We need 8,000 housings a year for the middle of a servo motor. The housing holds the stator, carries its heat outward and keeps both end shields in line. Datum: front face, z rearward; the rear face is at z = 95.8.

- Stator: steel, 89 mm outside, 51.1 long, front face at z = 25.8. It goes in from the rear. It must stay tight and in thermal contact up to 117 °C, against 13.5 N m. A 2 mm wide key at 90° stands out to radius 45.1. The end windings are up to 86.2 mm across.
- End shields: 90.94 mm spigots, 5 long, with O-rings. M4 screws on a 102 mm circle enter 11.6 mm in front, at 30° and 60° in each quadrant, and 11 mm at the rear, at 30, 150, 240 and 300°.
- Machine bolts: M8 heads, 13 mm across, just outside the front face on a 115 mm circle at 45°.
- A 60 × 36 mm label needs a flat side.

The section is the same from end to end, so I extrude it in 6063-T6, which also conducts heat well, and saw it to length.

Bolt heads reach in to radius 51, just where the M4 screws lie. The section is therefore a cross: 98.3 mm over its arms, each 64 mm wide, with the corners drawn in to radius 49. That clears the heads by 2 mm and leaves flat sides for the label.

The raw 87.6 mm bore stays in front and clears the windings. Behind it an 88.9 mm seat is turned, which leaves a 0.65 mm shoulder for the stator. The 0.1 mm shrink fit is lost near 119 °C, too close to 117, so the seat is bonded with epoxy too.

Flutes 2.5 mm wide are extruded in; one takes the key with play. Registers of 91 mm at both ends centre the shields. The M4 threads are blind and 15 mm deep.

CAD program (build123d, mm):

```python
"""Housing."""

import functools
import math
from build123d import *

FRAME = 98.3
FLANGE_T = 10.2
HOUSING_END = 106
HOUSING_L = HOUSING_END - FLANGE_T
TIE_R = 51
FRONT_TIES = [90 * quarter + angle for quarter in range(4) for angle in (30, 60)]
REAR_TIES = [30, 150, 240, 300]
TIE_THREAD, TIE_DRILLED = 15, 18
REGISTER_D, REGISTER_L = 91, 5.5
LEAD_IN = 0.5
FLAT_W, CORNER_R, EDGE_R, ROOT_R = 64, 49, 3, 2
EXTRUDED_BORE, SHRINK = 87.6, 0.1  # the shrink fit lasts to 119 C; it is bonded too, with 180 C epoxy
FLUTES, FLUTE_W, FLUTE_TO = 4, 2.5, 45.2  # left as extruded: the upper one takes the stator's key with play, the others fill with resin
STACK_AT = 36
STATOR_D = 89
STATOR_SEAT_D = STATOR_D - SHRINK
RELIEF_W, RELIEF_DEPTH = 2, 0.25


def polar(r, angle):
    return r * math.cos(math.radians(angle)), r * math.sin(math.radians(angle))


def slope(angle):
    return math.tan(math.radians(angle))


def outline(corners, plane=Plane.XY):
    """A closed sketch through (u, v) corners; a third number rounds that corner."""
    anticlockwise = sum(a[0] * b[1] - b[0] * a[1] for a, b in zip(corners, [*corners[1:], corners[0]])) > 0
    with BuildSketch(mode=Mode.PRIVATE) as sketch:
        Polygon(*[c[:2] for c in (corners if anticlockwise else corners[::-1])], align=None)
        for u, v, radius in (c for c in corners if len(c) == 3):
            fillet(sketch.vertices().sort_by_distance((u, v, 0))[0], radius)
    return plane * sketch.face()


def spun(corners):
    """A half section through (radius, z) corners, to be revolved about z."""
    return outline(corners, Plane.XZ)


def drill_point(d, z, angle=140):
    return z + d / 2 / slope(angle / 2)


@functools.cache
def flutes():
    with BuildSketch(mode=Mode.PRIVATE) as sketch:
        with PolarLocations(FLUTE_TO - 1.5, FLUTES):
            RectangleRounded(3, FLUTE_W, 0.4)
    return sketch.sketch


@functools.cache
def housing_section():
    with BuildSketch(mode=Mode.PRIVATE) as section:
        RectangleRounded(FRAME, FLAT_W, EDGE_R)
        RectangleRounded(FLAT_W, FRAME, EDGE_R)
        Circle(CORNER_R)
        fillet([v for v in section.vertices() if abs(math.hypot(v.X, v.Y) - CORNER_R) < 0.01], ROOT_R)
        Circle(EXTRUDED_BORE / 2, mode=Mode.SUBTRACT)
        add(flutes(), mode=Mode.SUBTRACT)
    return section.sketch


def tapped_hole(m, core, thread, drilled, sink=0):
    """Half section of a blind tapped hole that runs toward +z, the thread at its major diameter."""
    mouth = [(sink / 2, 0), (m / 2, (sink - m) / 2 / slope(30))] if sink else [(m / 2, 0)]
    return spun([(0, 0), *mouth, (m / 2, thread), (core / 2, thread), (core / 2, drilled), (0, drill_point(core, drilled))])


def tool_for(section):
    with BuildPart(mode=Mode.PRIVATE) as tool:
        revolve(section)
    return tool.part


shoulder, register, seat = STACK_AT - FLANGE_T, REGISTER_D / 2, STATOR_SEAT_D / 2
hole = tool_for(tapped_hole(4, 3.3, TIE_THREAD, TIE_DRILLED))
with BuildPart() as housing:
    extrude(housing_section(), amount=HOUSING_L)
    # registers for the shields, and the stator's seat with its relieved shoulder
    revolve(spun([(0, 0), (register + LEAD_IN, 0), (register, 2 * LEAD_IN), (register, REGISTER_L), (0, REGISTER_L)]), mode=Mode.SUBTRACT)
    step = HOUSING_L - REGISTER_L
    revolve(spun([(0, shoulder), (seat + RELIEF_DEPTH, shoulder), (seat + RELIEF_DEPTH, shoulder + RELIEF_W), (seat, shoulder + RELIEF_W),
                  (seat, step - 2 * LEAD_IN), (seat + LEAD_IN, step), (register, step),
                  (register, HOUSING_L - 2 * LEAD_IN), (register + LEAD_IN, HOUSING_L), (0, HOUSING_L)]), mode=Mode.SUBTRACT)
    with Locations(*[polar(TIE_R, angle) for angle in FRONT_TIES]):
        add(hole, mode=Mode.SUBTRACT)
    with Locations(*[(*polar(TIE_R, angle), HOUSING_L) for angle in REAR_TIES]):
        add(hole, rotation=(180, 0, 0), mode=Mode.SUBTRACT)

result = housing.part
```
